Two battery packs slide side by side into a bay under a drone. Something has to part them, guide their inner edges and hold up the middle of the bay's floor.

- The bay is 101 mm high between its floor and roof plates, and 140 mm long.
- The packs' flanks leave 5 mm between them.
- Each pack weighs 4.6 kg and is 84 mm high. Its underside runs 8 mm above the floor plate.
- Screw holes in floor and roof lie on the centreline, 16, 100 and 130 mm from the front plate. The front plate has two, 4 mm from floor and roof.
- Packs and instruments pull the floor's middle down with up to 260 N in a hard climb.
- The packs are pushed in and out by hand, often dusty.
- One per aircraft, 120 a year.

The section is an I. A 4 mm web fits the 5 mm between the packs and leaves each of them half a millimetre. The flanges are 16 mm wide and 8 mm high. The lower one carries the packs' inner edges at the height asked for, and the upper one stops 1 mm above them, so both serve as rails and no others are needed in the middle.

The flanges also give the screws something to bite. Each has three 2.3 mm pilot holes for tapping screws, and two more enter from the front. The 260 N on the floor averages 87 N for each of its three screws.

Two windows, 52 x 65 mm with round corners, lighten the web, which only ties floor to roof. A plastic edge is kind to the packs' cases. At 120 a year I print it in PA12, windows and pilot holes included.

The model, in build123d:

```python
"""Bay divider, drawn where it sits in the drone: z is the height above the ground, y runs to the rear.
The front plate's inner face is at y = -100, the floor plate's top at z = 321.5 and the roof plate's underside at z = 422.5."""

from build123d import *

PILOT = 2.3  # for 2.9 tapping screws
HULL_BOTTOM = 425
BAY_FRONT = -100
BAY_REAR = 40
BAY_BOTTOM = 319
RAIL = 8
FRAME_T = 2.5
BAY_TOP = HULL_BOTTOM - FRAME_T
RAIL_Z = (BAY_BOTTOM + FRAME_T + RAIL / 2, BAY_TOP - RAIL / 2)
DIVIDER_HOLES = (-84, 0, 30)
DIVIDER_X = 2
Y = Vector(0, 1, 0)
Z = Vector(0, 0, 1)


def both_sides(half):
    """A closed outline from its right half."""
    return [*half, *[(-x, y) for x, y in reversed(half)]]


def outline(points, inset=0, radius=0):
    with BuildSketch() as sketch:
        Polygon(*(points if sum(a[0] * b[1] - a[1] * b[0] for a, b in zip(points, points[1:] + points[:1])) > 0 else points[::-1]), align=None)
        if inset:
            offset(amount=-inset, kind=Kind.INTERSECTION)
        if radius:
            fillet(sketch.vertices(), radius)
    return sketch.sketch


def prism(sketch, z0, z1, plane=Plane.XY):
    with BuildPart() as part:
        with BuildSketch(plane.offset(z0)):
            add(sketch)
        extrude(amount=z1 - z0)
    return part.part


def prism_y(sketch, y0, y1):
    """A sketch in x and z, run from y0 to y1."""
    return prism(sketch, -max(y0, y1), -min(y0, y1), Plane.XZ)


def rod(start, way, d, length):
    return Solid.make_cylinder(d / 2, length, Plane(start, z_dir=way))


def cut(*tools):
    add(list(tools), mode=Mode.SUBTRACT)


def holes(points, way, d, depth):
    cut(*[rod(p, way, d, depth) for p in points])


def rounded(x0, x1, y0, y1, r):
    return outline([(x0, y0), (x1, y0), (x1, y1), (x0, y1)], radius=r)


low, high = BAY_BOTTOM + FRAME_T, BAY_TOP
with BuildPart() as part:
    add(prism_y(outline(both_sides([(8, low), (8, low + RAIL), (DIVIDER_X, low + RAIL), (DIVIDER_X, high - RAIL), (8, high - RAIL), (8, high)])), BAY_FRONT, BAY_REAR))
    cut(*[prism(rounded(y, y + 52, low + 18, high - 18, 8), -3, 3, Plane.YZ) for y in (-88, -24)])
    holes([(0, y, low) for y in DIVIDER_HOLES], Z, PILOT, 9)
    holes([(0, y, high) for y in DIVIDER_HOLES], -Z, PILOT, 9)
    holes([(0, BAY_FRONT, z) for z in RAIL_Z], Y, PILOT, 10)

result = part.part
```
